The long guide rail of a router gantry needs a straight base on a bed that is only welded. The bed's side is a tube face 2990 long, and nobody can mill it. The rail's back lies 10 mm off that face, and 3 mm of the gap is kept for setting resin.

Heights count from the rail's axis. The rail is 2956 long, with 50 M6 screws at 60 pitch. A rack 2800 long lies below it, with 20 M6 screws at 140 pitch, 51.6 down; its teeth begin about 65 down and must stay free. End stops take two M6 screws each, 1487 from the middle, 18 up and 52 down. A switch target takes two M4 screws, 16 apart, centred 1154 from the middle and 34 down, at the front end.

One side carries 1.4 kN of gantry weight, and the rack up to 1.2 kN along the bed. Left and right should take the same part. Yearly need: 600.

Straightness has to come from a straightedge, since the tube cannot give it: the bar is held to one while the resin sets behind it and takes up the tube's error. The bar itself must bring an even thickness and a smooth face. A flat bar can be ground on both faces in one length, so I use stress-relieved S235 bar, 2990 x 90 x 7. The 7 mm is what the gap leaves beside the resin. The resin backs the bar all along, so the bar need not be stiff by itself. Before the resin has set it is far from stiff: resting on its ends, it bends 1 mm under 1 N at the middle, so the straightedge must hold it along its whole length.

One bar carries both rail and rack, which puts them in one plane. It runs from 25 above the rail's axis to 65 below, where the rack's teeth begin, so the teeth hang free under its edge.

The rail, rack and stop screws pass through 6.6 holes and clamp the bar to the tube. The switch target carries no load, so its M4 threads are in the bar itself. I repeat that pair at the other end. The bar then fits either side when it is turned round, at the price of two spare holes.

The part in build123d (millimetres):

```python
"""Y rail seat."""

import math
from build123d import *

PLATE_16 = 15.88
CLEAR = {3: 3.4, 4: 4.5, 5: 5.5, 6: 6.6, 8: 9, 10: 11, 12: 13.5}
SIDES = (1, -1)  # left, right
REAR = (1, 0, 0)
HANGING = (Align.CENTER, Align.CENTER, Align.MAX)
Y_TRAVEL = 2520
RAIL_PITCH = 60
RAIL_25 = dict(width=23, height=22, waist=16.6, screw=6, hole=7, head=11, sink=9, total=40, gap=5.5, block=48, long=84, steel=58, along=35, across=35, deep=8)
SEAT_T, BEDDING = 7, 3
BED_END = 1495
BED_SIDE = 680
TUBE = 150
Y_SEAT_Z = (675, 765)
Y_SEAT = BED_SIDE + BEDDING + SEAT_T
Y_RAIL_Z = 740
Y_RAIL_HOLES = 50
STOP_SCREW_Z = (688, 758)
STOP_GRIP = 33
DOG_H = 29
DOG_AHEAD = 5
DOG_SCREW = 8
RACK_PITCH = 25 / 6
PINION_TEETH = 30
PINION_R = PINION_TEETH * RACK_PITCH / (2 * math.pi)
RACK_W = 22
RACK_SINK = 6.5
RACK_HOLE_BACK = 14.5
Y_RACK_HOLES = 20
RACK_HOLE_PITCH = 140
Y_PINION_Z = 654
Y_SENSOR = (111, 706)


def spot(point, way, x_dir=None):
    """A place whose z points along way: for a screw, the seat of its head."""
    return Plane(point, x_dir=x_dir, z_dir=way).location


def facing(side):
    """Turns what is drawn for the left side to that side."""
    return Rot(0, 0, 90 - 90 * side)


def row(count, pitch, middle=0):
    return [middle + (k - (count - 1) / 2) * pitch for k in range(count)]


def on(place, spots):
    return [place * at for at in spots]


def block(x, y, z, mode=Mode.ADD):
    """A box between two x, two y and two z."""
    with Locations((sum(x) / 2, sum(y) / 2, sum(z) / 2)):
        Box(abs(x[1] - x[0]), abs(y[1] - y[0]), abs(z[1] - z[0]), mode=mode)


def holes(spots, d, depth):
    """Holes that run from each spot into the work."""
    with Locations(*spots):
        Cylinder(d / 2, depth, align=HANGING, mode=Mode.SUBTRACT)


def rail_screws(size, count):
    return [Pos(x, 0, size["height"] - size["sink"]) for x in row(count, RAIL_PITCH)]


def rack_screws(count):
    return [Pos(x, -RACK_HOLE_BACK, RACK_W / 2 - RACK_SINK) for x in row(count, RACK_HOLE_PITCH)]


def y_rail(side):
    return spot((0, side * Y_SEAT, Y_RAIL_Z), (0, side, 0), REAR)


def y_rack(side):
    return spot((0, side * (Y_SEAT + RACK_W / 2), Y_PINION_Z + PINION_R), (0, side, 0), (side, 0, 0))


def stop_screws(side):
    return [spot((k * (BED_END - PLATE_16 / 2), side * (Y_SEAT + STOP_GRIP), z), (0, side, 0)) for k in SIDES for z in STOP_SCREW_Z]


def y_dog(side):
    return spot((Y_SENSOR[0] - Y_TRAVEL / 2 - DOG_AHEAD, side * Y_SEAT, Y_SENSOR[1]), (0, side, 0), REAR)


Y_SEAT_SCREWS = on(y_rail(1), rail_screws(RAIL_25, Y_RAIL_HOLES)) + on(y_rack(1), rack_screws(Y_RACK_HOLES)) + stop_screws(1)
DOG_SCREWS = [Pos(k * DOG_SCREW, 0, DOG_H) for k in SIDES]
Y_SEAT_HOME = Pos(0, -Y_SEAT, -Y_RAIL_Z)


def y_strip(low, high):
    """A layer of the left seat, with the holes for rail, rack and stops."""
    block((-BED_END, BED_END), (low, high), [z - Y_RAIL_Z for z in Y_SEAT_Z])
    holes(on(Y_SEAT_HOME, Y_SEAT_SCREWS), CLEAR[6], TUBE / 2)


with BuildPart() as seat:
    y_strip(-SEAT_T, 0)
    holes([Y_SEAT_HOME * facing(s) * y_dog(s) * at for s in SIDES for at in DOG_SCREWS], 4, TUBE / 2)

result = seat.part
```
